- Job: join four supply leads to the winding pins at the rear of a stepper motor. Origin on the motor's axis; z = 0 is the board's underside.
- Pins, 0.8 square, reach z = 2.1 at (-14.7, ±35.6) and (-35.6, ±14.7).
- Four 20 AWG leads come in from -X, 1 mm below the underside, at y = ±1.6 and ±4.8. Their bared ends turn up through the board.
- Supports at z = 0: ledges 28.2 to 29.4 from the axis and pairs of small posts 36.8 out, 6.7 to each side of the pole's middle, on every pole (one pole each 45 degrees, starting on -X).
- A bearing hub fills the middle to a radius of 25.8. The housing wall is an octagon 38.9 from axis to flats.
- A rubber grommet, its inner face at x = -37.7, is squeezed while the leads are already soldered.
- Each path carries 3 A. Air inside can pass 100 °C.
- 50,000 a year.

Four flat paths between fixed points suit an etched FR4 board, 1.2 thick, drilled and routed.

The pins span only part of the circle, so the board is an arc over three poles, cut off at x = -8. Its outer edge follows the housing's octagon at 37.5, which leaves 1.4 to the wall. Its inner edge, at a radius of 27.5, clears the hub by 1.7 and still covers the inner ledges.

Pin holes are 1.5, against 1.13 over a pin's corners, so all four pins enter together. Lead holes are 1.15 and lie in one row at x = -32.5, at the leads' own spacing, so no lead has to cross another.

A bay 12 wide and 3 deep is cut into the edge where the leads arrive. Without it the routed edge would stand 0.2 from the grommet, right over the leads, as the rubber moves.

The part in FreeCAD (millimetres):

```python
"""Connection board. An arc over three poles: it lies on their ledges and small posts, and is soldered to the four pins."""

import math

import FreeCAD as App
import Part
from FreeCAD import Vector

ROOM_R = 2.5
POLES = 8
YOKE = 37.5
PIN_HOLE = 1.5
POST_CIRCLE = 77


def octagon(apothem):
    radius = apothem / math.cos(math.pi / POLES)
    angles = [(2 * i + 1) * math.pi / POLES for i in range(POLES)]
    return [Vector(radius * math.cos(a), radius * math.sin(a), 0) for a in angles]


POSTS = octagon(POST_CIRCLE / 2 * math.cos(math.pi / POLES))
PINS = POSTS[2:6]  # the four places toward -X, which have a pin
LEAD_PITCH = 3.2
BOARD_T, BOARD_BORE, BOARD_END, PAD_HOLE, PAD_OUT = 1.2, 55, 8, 1.15, 32.5
BAY_W, BAY_DEPTH, BAY_R = 12, 3, 1  # keeps the board's cut edge off the leads while the grommet is squeezed home
LEAD_PADS = [Vector(-PAD_OUT, row * LEAD_PITCH, 0) for row in (0.5, 1.5, -1.5, -0.5)]


def fillet_upright(shape, radius):
    edges = [e for e in shape.Edges if e.BoundBox.ZLength > BOARD_T / 2]
    return shape.makeFillet(radius, edges)


points = [Vector(-BOARD_END, YOKE, 0)] + octagon(YOKE)[2:6] + [Vector(-BOARD_END, -YOKE, 0)]
outline = Part.makePolygon(points + points[:1])
board = Part.Face(outline).extrude(Vector(0, 0, BOARD_T))
board = board.cut(Part.makeCylinder(BOARD_BORE / 2, BOARD_T))
board = fillet_upright(board, ROOM_R)

bay = Part.makeBox(2 * BAY_DEPTH, BAY_W, BOARD_T, Vector(-YOKE - BAY_DEPTH, -BAY_W / 2, 0))
cutters = [fillet_upright(bay, BAY_R)]
cutters += [Part.makeCylinder(PIN_HOLE / 2, BOARD_T, p) for p in PINS]
cutters += [Part.makeCylinder(PAD_HOLE / 2, BOARD_T, p) for p in LEAD_PADS]

result = board.cut(cutters)
Part.show(result)
```
